This gear turns a drone's upright rotor shaft from a motor lying on its side. Datum: rotor axis, z up, in mm.

- Pinion: 9 teeth, module 0.3, 20°, profile shift 0.3, PA6. Its axis is radial at z 4.3, and its teeth reach from radius 6.1 to 8.9.
- Ratio near 5.3:1; rotor speed up to 6,500 rpm; torque at the rotor up to 5.2 N mm.
- Shaft seat 1.6 across, knurled, from z -0.4 to 4.4, above a head 2.6 across.
- The gear passes the rotor's 0.4 N lift to a bronze bush, 4 across, whose lower face is at z 5.1.
- The rotor can drop 0.2 from that position, and the teeth must stay in mesh.
- Room: radius 8.5, floor at z -1.9.
- Runs dry; 800,000 a year.

With 48 teeth the ratio is 5.33. Acetal slides well on both the PA6 pinion and the bronze, so the gear needs no grease, and moulding forms the face teeth at no extra cost.

The teeth lie between radius 7.05 and 8.0, inside the pinion's length. They overlap the pinion by 0.6 mm with the rotor lifted and by 0.4 when it drops. At the peak, 5.2 / 7.5 = 0.69 N on one tooth gives 0.69 x 0.72 / (0.95 x 0.8² / 6) = 4.9 MPa at its root, taken at its mean thickness, low for acetal.

A hub 5.5 mm long grips the knurl with a 1.58 mm bore. Its top face is the thrust bearing against the bush, so no washer is needed. Six spokes of 1.1 mm carry a rim 1.54 mm thick and save mass. Three pin gates at the hub's foot fill the spokes alike, which keeps the rim round and flat.

The part in CadQuery (millimetres):

```python
"""Crown gear."""

import math
import cadquery as cq

RIB_DRAFT = 0.6  # degrees, the hub's taper; its bore is straight
MOTOR_Z = 4.3
MODULE, PINION_TEETH, GEAR_TEETH, SHIFT, PRESSURE, BACKLASH = 0.3, 9, 48, 0.3, 20, 0.08
RATIO = GEAR_TEETH / PINION_TEETH
DATUM_R, TIP_ROOM = MODULE * (PINION_TEETH / 2 + SHIFT), 0.4 * MODULE
PINION_TIP = DATUM_R + MODULE
CROWN_TEETH = (7.05, 8.0)  # inner and outer radius
TOOTH_TIP, TOOTH_ROOT = MOTOR_Z - DATUM_R + MODULE, MOTOR_Z - PINION_TIP - TIP_ROOM  # in flight, when the lift draws the gear against its bush
GEAR_FOOT, GEAR_WEB, GEAR_HUB, GEAR_SPOKES = -0.4, 0.9, 3.9, 6
GEAR_SEAT = 1.6
BUSH_Z = 5.1
LIGHT_PRESS = 0.02


def lean(height, draft=RIB_DRAFT):
    return abs(height) * math.tan(math.radians(draft))


def involute(angle):
    return math.tan(angle) - angle


BASE_R = MODULE * PINION_TEETH / 2 * math.cos(math.radians(PRESSURE))


def tooth_angle(r):
    """Half the angle that a tooth of the pinion takes up at radius r."""
    alpha = math.radians(PRESSURE)
    return (math.pi / 2 + 2 * SHIFT * math.tan(alpha)) / PINION_TEETH + involute(alpha) - involute(math.acos(min(BASE_R / r, 1)))


def crown_tooth(r):
    """The section of a crown tooth at radius r: the rack that meshes with the pinion there."""
    rolling = r / RATIO
    slope = math.tan(math.acos(BASE_R / rolling))
    half = lambda z: math.pi * r / GEAR_TEETH - rolling * tooth_angle(rolling) - BACKLASH / 2 - (z - MOTOR_Z + rolling) * slope
    return [(-half(TOOTH_ROOT), TOOTH_ROOT), (half(TOOTH_ROOT), TOOTH_ROOT), (half(TOOTH_TIP), TOOTH_TIP), (-half(TOOTH_TIP), TOOTH_TIP)]


def make_hub():
    """The hub with its bore, which has a lead-in chamfer at the foot."""
    bore_r, chamfer = (GEAR_SEAT - LIGHT_PRESS) / 2, 0.3
    tip_r = (GEAR_HUB - 0.1) / 2
    profile = [
        (bore_r, GEAR_FOOT + chamfer),
        (bore_r + chamfer, GEAR_FOOT),
        (GEAR_HUB / 2, GEAR_FOOT),
        (GEAR_HUB / 2, GEAR_WEB),
        (tip_r + lean(BUSH_Z - GEAR_WEB), GEAR_WEB),
        (tip_r, BUSH_Z),
        (bore_r, BUSH_Z),
    ]
    return cq.Workplane("XZ").polyline(profile).close().revolve(360, (0, 0, 0), (0, 1, 0))


def make_crown_gear():
    """A light spoked wheel with 48 teeth on its face."""
    web = cq.Workplane("XY", origin=(0, 0, GEAR_WEB))
    rim = web.circle(CROWN_TEETH[1] + 0.15).circle(CROWN_TEETH[0] - 0.35).extrude(TOOTH_ROOT - GEAR_WEB)
    spokes = web.polarArray(4.2, 0, 360, GEAR_SPOKES).rect(5.6, 1.1).extrude(TOOTH_ROOT - GEAR_WEB)
    inner, outer = CROWN_TEETH
    tooth = (
        cq.Workplane("YZ", origin=(inner, 0, 0))
        .polyline(crown_tooth(inner)).close()
        .workplane(offset=outer - inner)
        .polyline(crown_tooth(outer)).close()
        .loft(ruled=True)
    )
    teeth = (
        cq.Workplane("XY")
        .polarArray(0, 180 / GEAR_TEETH, 360, GEAR_TEETH)
        .eachpoint(lambda place: tooth.val().moved(place))
    )
    return rim.union(spokes).union(make_hub()).union(teeth)


result = make_crown_gear()
```
